Design the piece that holds a drone's arm tubes between its two frame plates. The tube is 40 mm across and the plates' inner faces lie 24 mm above and below its axis. Each tube is held at two places, 62 mm apart. At both, M3 bolts pass through both plates, 24.5 mm to either side of the axis. At the inner place a 4 mm shoulder screw also passes plumb through plates and tube; it must set the tube's angle of roll without play.

The rotor lifts with 155 N, 553 mm beyond the inner place, so the outer place sees 1.4 kN up and the inner 1.2 kN down. It all sits under a canopy, in damp air. With two pieces to each place and four arms, we need 4,800 a year, and I want one drawing for all of them.

One shape for every place means a half clamp that is its own partner, turned over. It is 58 mm wide and 8 mm thick, and fills the 24 mm from axis to plate, less 0.3 mm. Two halves therefore leave a gap of 0.6 mm, and the bolts squeeze the tube before the halves can meet.

The outer place presses 1.4 kN on 40 x 8 mm, about 4 MPa, which a thin-walled tube bears. The bolt holes, 3.4 mm, keep 2.8 mm of metal toward the tube and toward the outer edge.

Every half has the reamed 4.02 mm hole in its crown, though only the inner ones use it; that keeps one drawing. It is milled from 6061, with the holes drilled in a jig, then tumbled and anodised. The profile would suit an extrusion, but 4,800 slices of 8 mm are only 38 m a year, too little for a die.

CAD program (CadQuery, mm):

```python
"""Root clamp."""

import cadquery as cq

CLEAR = {3: 3.4, 4: 4.5, 5: 5.5}               # clearance holes, ISO 273
FITTED_BORE = 4.02
TUBE_D = 40
CLAMP_W, CLAMP_H, CLAMP_T, CLAMP_GAP = 58, 24, 8, 0.6
CLAMP_BOLT = 24.5


def make_root_clamp():
    """One of two like halves; the tube runs along Z, the plate lies at +Y."""
    tube = cq.Workplane("XY").circle(TUBE_D / 2).extrude(CLAMP_T, both=True)
    return (
        cq.Workplane("XY", origin=(0, CLAMP_GAP / 2, 0))
        .box(CLAMP_W, CLAMP_H - CLAMP_GAP / 2, CLAMP_T, centered=(True, False, True))
        .edges("|Z and >Y")
        .fillet(1.5)
        .cut(tube)
        .faces(">Y")
        .workplane(origin=(0, CLAMP_H, 0))
        .pushPoints([(-CLAMP_BOLT, 0), (CLAMP_BOLT, 0)])
        .hole(CLEAR[3])
        .faces(">Y")
        .workplane(origin=(0, CLAMP_H, 0))
        .hole(FITTED_BORE)
    )


result = make_root_clamp()
```
